Two small servo motors drive a robot's wrist, each through a first gear stage. This is the gear on the motor's shaft.

- Mating wheel: 44 teeth, module 0.6, 20° pressure angle, 6.5 mm wide, case hardened and left unground. The centre distance is 19.5 mm.
- Shaft: 6 mm, with a 2 mm wide key and 8 mm of length beyond its shoulder. It has no thread in its end.
- The wheel's face starts 1 mm from the shoulder.
- The gear turns in a 16 mm pocket.
- Peak torque 0.88 N m, speed up to 7,400 rpm, with frequent reversals, in grease.
- 1,600 a year, two to a robot.

A centre distance of 19.5 mm at module 0.6 makes 65 teeth in all, so this gear has 21. That is enough to avoid undercut. It is 13.8 mm over the tips and clears its pocket by 1.1 mm.

At peak each tooth takes 0.88 N m / 6.3 mm = 140 N, about 110 MPa at its root. Wear and reversals matter more, so it is hobbed from 16MnCr5 and case hardened. At 4.9 m/s the flanks can stay as hardened. Each tooth is thinned by 0.05 mm to leave room for distortion. Only the bore is ground.

The 8 mm width fills the shaft and covers the wheel, with 0.5 to 1 mm to spare at its ends. With no end thread for a screw, retaining compound holds the gear along the shaft and the key carries the torque. Over the keyway's corners 1.4 mm of metal remains below the teeth.

The part in build123d (millimetres):

```python
"""Wrist pinion."""

import math
from typing import NamedTuple
from build123d import *

class Side(NamedTuple):
    """A flat face of a piece. Points on it are (y, z), (x, z) or (x, y); sign turns the plane's normal out of the metal."""
    plane: Plane
    sign: int

    @property
    def out(self):
        return self.plane.z_dir * self.sign

    def lifted(self, by):
        return Side(self.plane.offset(by * self.sign), self.sign)

    def at(self, point=(0, 0), depth=0, turn=0):
        """The place of a part on this face: z out of the metal, x at the angle turn."""
        origin = self.plane.from_local_coords((*point, 0)) - self.out * depth
        return Plane(origin, self.plane.x_dir.rotate(Axis((0, 0, 0), self.plane.z_dir), turn), self.out).location


def top(z):
    return Side(Plane.XY.offset(z), 1)


def under(z):
    return Side(Plane.XY.offset(z), -1)


class Bore(NamedTuple):
    """A stepped bore, (diameter, depth) from the face inward, with a lead-in; where an O-ring enters, that is a cone of 30 degrees."""
    side: Side
    point: tuple
    steps: list
    lead_in: bool = True
    cone: float = 0  # its length


class Holes(NamedTuple):
    """A pattern of like holes: drilled, reamed or tapped, under a counterbore or countersink of head across and sink deep."""
    side: Side
    points: list
    d: float
    depth: float
    pitch: float = 0
    head: float = 0
    sink: float = 0
    pilot: float = 0  # depth of the tap drill
    reamed: bool = False
    cone: bool = False
    blind: bool = False

    @property
    def seats(self):
        return [self.side.at(point, 0 if self.cone else self.sink) for point in self.points]


class Gear(NamedTuple):
    module: float
    teeth: int
    width: float
    bore: float
    backlash: float = 0.05  # its share, in modules

    @property
    def r(self):
        return self.module * self.teeth / 2

    @property
    def tip(self):
        return self.r + self.module


class Motor(NamedTuple):
    frame: float
    flange: float
    stator: float
    brake: float
    encoder: float
    spigot: float
    spigot_height: float
    circle: float
    screw: float
    shaft: float
    shoulder: float
    tip: float
    end_screw: float
    torque: float
    amps: float

    @property
    def length(self):
        return self.stator + self.brake + self.encoder

    @property
    def across(self):
        return self.circle - SOCKET_HEAD[self.screw][0] - 4

    @property
    def tail(self):
        return -self.stator - self.brake - 4

    @property
    def cap(self):
        return 0.38 * self.across

    @property
    def journal(self):
        return round(1.3 * self.shaft)

    @property
    def holes(self):
        return cleared(under(-self.flange), circle(self.circle, 4, 45), self.screw, self.flange)

    @property
    def end_tap(self):
        return tapped(top(self.tip), [(0, 0)], self.end_screw, 12)


def polar(radius, angle, centre=(0, 0)):
    return centre[0] + radius * math.cos(math.radians(angle)), centre[1] + radius * math.sin(math.radians(angle))


def circle(d, count, first=0, centre=(0, 0)):
    return [polar(d / 2, first + 360 * k / count, centre) for k in range(count)]


def tapped(side, points, size, depth, through=False):
    return Holes(side, points, size, depth, PITCH[size], pilot=depth if through else depth + 3 * PITCH[size])


def cleared(side, points, size, depth, sink=0):
    return Holes(side, points, CLEARANCE[size], depth, head=COUNTERBORE[size] if sink else 0, sink=sink)


PITCH = {3: 0.5, 4: 0.7, 5: 0.8, 6: 1, 8: 1.25, 10: 1.5, 12: 1.75}
CLEARANCE = {3: 3.4, 4: 4.5, 5: 5.5, 6: 6.6, 8: 9, 10: 11, 12: 13.5}
COUNTERBORE = {3: 6, 4: 8, 5: 10, 6: 11, 8: 14, 10: 17}
SOCKET_HEAD = {3: (5.5, 2.5), 4: (7, 3), 5: (8.5, 4), 6: (10, 5), 8: (13, 6), 10: (16, 8), 12: (18, 10)}  # ISO 4762: head, key
KEY = {6: (2, 1), 11: (4, 1.8), 12: (4, 1.8), 16: (5, 2.3), 22: (6, 2.8), 30: (8, 3.3)}  # DIN 6885 by shaft: width, depth in the hub
LEAD_IN = 0.5
AS_HARDENED = 0.08  # backlash in modules of a gear whose flanks aren't ground
ORIGIN = (0, 0)
WRIST_MOTOR = Motor(frame=40, flange=6, stator=72, brake=32, encoder=20, spigot=30, spigot_height=2.5, circle=46, screw=3,
                    shaft=6, shoulder=17, tip=25, end_screw=0, torque=0.48, amps=1)
WRIST_PINION = Gear(0.6, 21, 8, WRIST_MOTOR.shaft, AS_HARDENED)


def half_section(profile):
    """The sketch (radius, z) of a round piece."""
    return Face(Wire.make_polygon([(r, 0, z) for r, z in profile]))


def turned(profile, place=Location()):
    return Solid.revolve(half_section(profile), 360, Axis.Z).moved(place)


def bore_section(seat):
    wide, deep = (seat.cone * math.tan(math.radians(30)), seat.cone) if seat.cone else (LEAD_IN, LEAD_IN)
    profile, z = ([(0, 0), (seat.steps[0][0] / 2 + wide, 0)], -deep) if seat.lead_in else ([(0, 0)], 0)
    for d, depth in seat.steps:
        profile += [(d / 2, z), (d / 2, -depth)]
        z = -depth
    return profile + [(0, z)]


def bore(*seats):
    for seat in seats:
        add(turned(bore_section(seat), seat.side.at(seat.point)), mode=Mode.SUBTRACT)


def half_tooth(gear, teeth, radius):
    """Half the angle in degrees that a 20 degree involute tooth spans at the radius."""
    base = gear.module * teeth / 2 * math.cos(math.radians(20))
    here, pitch = math.acos(min(base / radius, 1)), math.radians(20)
    return math.degrees((math.pi / 2 - gear.backlash) / teeth + math.tan(pitch) - pitch - math.tan(here) + here)


def toothed(gear):
    """The sketch of a spur gear, with a tooth on +x."""
    root = gear.r - 1.25 * gear.module
    radii = (max(root, gear.r * math.cos(math.radians(20))), gear.r, gear.tip)
    halves, step, edges = [half_tooth(gear, gear.teeth, r) for r in radii], 360 / gear.teeth, []
    for k in range(gear.teeth):
        for way in (-1, 1):
            flank = [polar(r, k * step + way * half) for r, half in zip(radii, halves)]
            edges.append(Edge.make_three_point_arc(*flank))
            if radii[0] > root:
                edges.append(Edge.make_line(polar(root, k * step + way * halves[0]), flank[0]))
        edges.append(Edge.make_three_point_arc(*(polar(gear.tip, k * step + a) for a in (-halves[2], 0, halves[2]))))
        edges.append(Edge.make_three_point_arc(*(polar(root, k * step + a) for a in (halves[0], step / 2, step - halves[0]))))
    return Face(Wire(edges))


gear = WRIST_PINION

width, depth = KEY[gear.bore]
with BuildPart() as wheel:
    extrude(toothed(gear), gear.width, dir=(0, 0, 1))
    with BuildSketch():
        Circle(gear.bore / 2)
        Rectangle(gear.bore / 2 + depth, width, align=(Align.MIN, Align.CENTER))
    extrude(amount=gear.width, mode=Mode.SUBTRACT)
    bore(*(Bore(side, ORIGIN, [(gear.bore, 1)]) for side in (top(gear.width), under(0))))

result = wheel.part
```
